- Joins one end of a leg to a ring of an outdoor positioner; it must fit the lower ring and, turned over, the upper.
- Datum: centre of the sole; x outward, y towards the next foot, z off the ring. Room: 58 mm across.
- Leg line: from z 19 mm, 37° off z, leaning 60° from −x towards −y.
- Joint: 6.03 mm pin, 16.5 mm up the leg line, square to it and to y; a 10.025 × 9 mm needle cup at each end. Cross and washers fill 19 mm; the cross reaches 5 mm below the pin, 8.9 mm sideways, and swings ±8°.
- Ring holes: 5.5 mm at (0, 19), (±19, −1.5), (0, −13); 4.02 mm for dowels at (14, −14), (−14, 14).
- Rubber cuff round the leg line: 48.7 mm bore, 10 mm long.
- Air: sealed below; above, through an M8 vent.
- 900 N push or pull; rain, −20 to 50 °C; 150 a year.

One piece has to carry a tilted joint, a rubber cuff and an air passage. I turn a 56 mm slug of C45 steel, then mill the slope, the 49 mm cuff seat and the fork. Steel expands like the needle cups, so their press fit holds from cold to heat. Nickel plating keeps rust off.

- **Fork:** the cup seats are reamed in line to 9.98 mm. Ears 9.5 mm thick hold the whole cup. Each takes 450 N: 450 / ((16 − 9.98) × 9.5) = 8 MPa. The pin lies 6.5 mm above the floor; at 8° the cross reaches down 6.2 mm.
- **Air:** a 4 mm hole runs from the sole to the fork's floor. Its M8 thread takes the upper vent, and a groove round it takes the lower foot's O-ring.
- **Sole:** four M5 threads pull the foot to the ring, and two pressed-in 4 mm dowels locate it.
- **Toe:** the slope would end in a feather edge, so it is cut off 24.5 mm from the centre.

The part in build123d (millimetres):

```python
"""Left foot."""

import math
from build123d import *

TIGHT = 0.01
PITCH = {2: 0.4, 2.5: 0.45, 3: 0.5, 4: 0.7, 5: 0.8, 8: 1.25}  # coarse threads
FINE = 1  # pitch of all larger threads
BASE_T = 25
RING_Z = 293
VENT_D = 4
VENT_M = 8
VENT_TAP = 8
SHIELD_T = 2
FOOT_D, FOOT_R, FOOT_OFF, FOOT_RISE, FOOT_H = 56, 226, 30.5, 19, 50
FOOT_TOE, TOE_H = 24.5, 2  # the slope's feather edge is trimmed
FOOT_SCREWS = ((0, -19), (19, 1.5), (-19, 1.5), (0, 13))
FOOT_M = 5
FOOT_TAP = 7
FOOT_DOWELS = ((14, 14), (-14, -14))
FOOT_DOWEL_D = 4
DOWEL_DEEP = 8
SEAT_D, SEAT_L = 49, 10  # under the rubber cuffs
EAR_W, EAR_T, EAR_H, EAR_GAP, PIN_UP = 16, 9.5, 14.5, 19, 6.5  # forks
CUP_D = 10
CUP_LEAD = 10.6
CUP_SEAT = CUP_D - 0.02
SPAN = Vector(FOOT_R, -FOOT_OFF, RING_Z - FOOT_RISE).rotate(Axis.Z, 60) - Vector(FOOT_R, FOOT_OFF, BASE_T + FOOT_RISE)
VENT_SEAL_D = 12
SEAL_CORD = 1.5
SEAL_GROOVE = 2
SEAL_DEEP = 1.15
UP = (Align.CENTER, Align.CENTER, Align.MIN)
DOWN = (Align.CENTER, Align.CENTER, Align.MAX)
OVER = Rot(X=180)


def steps(z, *lengths):
    """Outline (radius, height) of a stepped round from z: each length is (diameter, where it ends)."""
    points = []
    for d, end in lengths:
        points += [(d / 2, z), (d / 2, end)]
        z = end
    return points


def section(outside, inside=None):
    """Half section between two rising outlines."""
    inside = inside or [(0, outside[0][1]), (0, outside[-1][1])]
    with BuildSketch(Plane.XZ) as half:
        Polygon(*outside, *inside[::-1], align=None)
    return half.sketch


def radial(r, angle, z):
    """A place on a round face, its z pointing outward."""
    return Rot(Z=angle) * Pos(r, 0, z) * Rot(Y=90)


def tap_drill(m):
    return round(m - PITCH.get(m, FINE), 2 if m < 3 else 1)


def drill_depth(m, thread):
    return thread + 2 * PITCH.get(m, FINE)


def tapped(m, thread, drilled=None):
    Cylinder(m / 2, thread, align=DOWN, mode=Mode.SUBTRACT)
    Cylinder(tap_drill(m) / 2, drilled or drill_depth(m, thread), align=DOWN, mode=Mode.SUBTRACT)


def countersink(d):
    Cone(d / 2 - SHIELD_T, d / 2 + SHIELD_T, 2 * SHIELD_T, mode=Mode.SUBTRACT)


def seal_groove(bore, z):
    outside, inside = [steps(z, (bore + SEAL_CORD + side * SEAL_GROOVE, z + SEAL_DEEP)) for side in (1, -1)]
    revolve(section(outside, inside), Axis.Z, mode=Mode.SUBTRACT)


def fork(floor):
    """Two ears on a floor, with the needle cups' seats in line along its y."""
    with BuildPart() as ears:
        with GridLocations(0, EAR_GAP + EAR_T, 1, 2):
            Box(EAR_W, EAR_T, EAR_H, align=UP)
        with Locations(Pos(Z=PIN_UP) * Rot(X=90)):
            Hole(CUP_SEAT / 2)
        with Locations([radial(EAR_GAP / 2 + EAR_T, a, PIN_UP) for a in (90, 270)]):
            countersink(CUP_LEAD)
    return floor * ears.part


def slope(hand):
    """A foot's sloping face: z along the strut, x away from the twin foot."""
    along, away = Vector(SPAN.X, hand * SPAN.Y, SPAN.Z).normalized(), Vector(0, hand, 0)
    return Plane((0, 0, FOOT_RISE), away - along * away.dot(along), along).location


def toe(hand):
    return Rot(Z=math.degrees(math.atan2(hand * SPAN.Y, SPAN.X))) * Pos(X=FOOT_TOE)


def on_sole(hand, spots):
    return [Pos(x, hand * y) * OVER for x, y in spots]


hand = -1

with BuildPart() as foot:
    Cylinder(FOOT_D / 2, FOOT_H, align=UP)
    split(bisect_by=Plane(slope(hand)), keep=Keep.BOTTOM)
    with Locations(toe(hand)):
        Box(FOOT_D, FOOT_D, TOE_H, align=(Align.MIN, Align.CENTER, Align.MIN), mode=Mode.SUBTRACT)
    with Locations(slope(hand)):
        Cylinder(SEAT_D / 2, SEAT_L, align=UP)
    add(fork(slope(hand) * Pos(Z=SEAT_L)))
    Cylinder(FOOT_D / 2, FOOT_H, align=UP, mode=Mode.INTERSECT)  # all lies within the turned slug
    Hole(VENT_D / 2)
    seal_groove(VENT_SEAL_D, 0)
    with Locations(on_sole(hand, FOOT_SCREWS)):
        tapped(FOOT_M, FOOT_TAP)
    with Locations(on_sole(hand, FOOT_DOWELS)):
        Hole((FOOT_DOWEL_D - TIGHT) / 2, DOWEL_DEEP)
        Hole(FOOT_DOWEL_D / 2 - 0.1, DOWEL_DEEP + 1)
    with Locations(OVER):
        tapped(VENT_M, VENT_TAP)

result = foot.part
```
